- Keeps water out under a round cast cover on a robot arm (IP67).
- Datum: the cover's centre.
- Cover: its rim has a recess 0.8 mm deep, from radius 88 to 104. Outside that, a 2 mm metal land must seat fully on the housing.
- Housing: a flat milled face.
- Eight M4 screws at radius 98, every 45°, pass through the recess. Each gives about 3 kN.
- Water can also creep along the screws.
- Coolant and washing; warm from the motors. The cover comes off for service.
- 300 a year.

The recess is 16 mm wide, and filling it would be a mistake. Rubber hardly changes volume; a sheet so wide and thin has nowhere to bulge, and would hold the cover off its land. So I use only a band 3 mm wide along the recess's outer wall, free to bulge inward.

Each screw gets an eye, a 4.5 mm hole with 3 mm of rubber round it, joined to the band with 1 mm radii. That seals the screws too, and they hold the gasket in place. The outside is 207.4 mm across, 0.3 mm clear of the wall.

The sheet is 1 mm nitrile rubber (NBR) of about 50 Shore A, which stands oil, washing water and up to about 100 °C. Silicone stands more heat and stays soft, but it is wrong for coolant: the oil in that swells and weakens silicone, and it reaches the eyes along the screws. In the 0.8 mm recess the sheet is squeezed by 20 %. I estimate a few kN for that, against 24 kN from the screws. Laser cutting needs no die, which suits 300 a year.

The part in CadQuery (millimetres):

```python
"""Shoulder cover gasket, cut from nitrile rubber (NBR) sheet of about 50 Shore A."""

import math
import cadquery as cq

CLEAR = {3: 3.4, 4: 4.5, 5: 5.5, 6: 6.6, 8: 9.0, 10: 11.0, 12: 14.0}
GASKET = 1.0
LAND = 2
GASKET_PLAY = 0.3
GASKET_WIDTH, GASKET_BLEND = 3, 1  # of the sealing band and its eyes; the radius where they meet
SHOULDER_COVER = dict(r=106, height=67, screws=98, screw=4, scallop=19.05, wall=5, scallops=[(a, a + 45) for a in (0, 90, 180, 270)])

cover = SHOULDER_COVER
outline = cover["r"] - LAND - GASKET_PLAY
window = outline - GASKET_WIDTH
spots = 2 * len(cover["scallops"])  # a screw at each end of every scallop, evenly spaced
d = CLEAR[cover["screw"]]

band = cq.Workplane("XY").circle(outline).circle(window).extrude(GASKET)
eyes = (
    cq.Workplane("XY")
    .polarArray(cover["screws"], 0, 360, spots)
    .circle(d / 2 + GASKET_WIDTH)
    .extrude(GASKET)
)

result = (
    band.union(eyes)
    # the corners where the eyes meet the inside of the band
    .edges("|Z")
    .filter(lambda e: abs(math.hypot(e.Center().x, e.Center().y) - window) < 0.01)
    .fillet(GASKET_BLEND)
    .faces(">Z")
    .workplane(origin=(0, 0, GASKET))
    .polarArray(cover["screws"], 0, 360, spots)
    .hole(d)
)
```
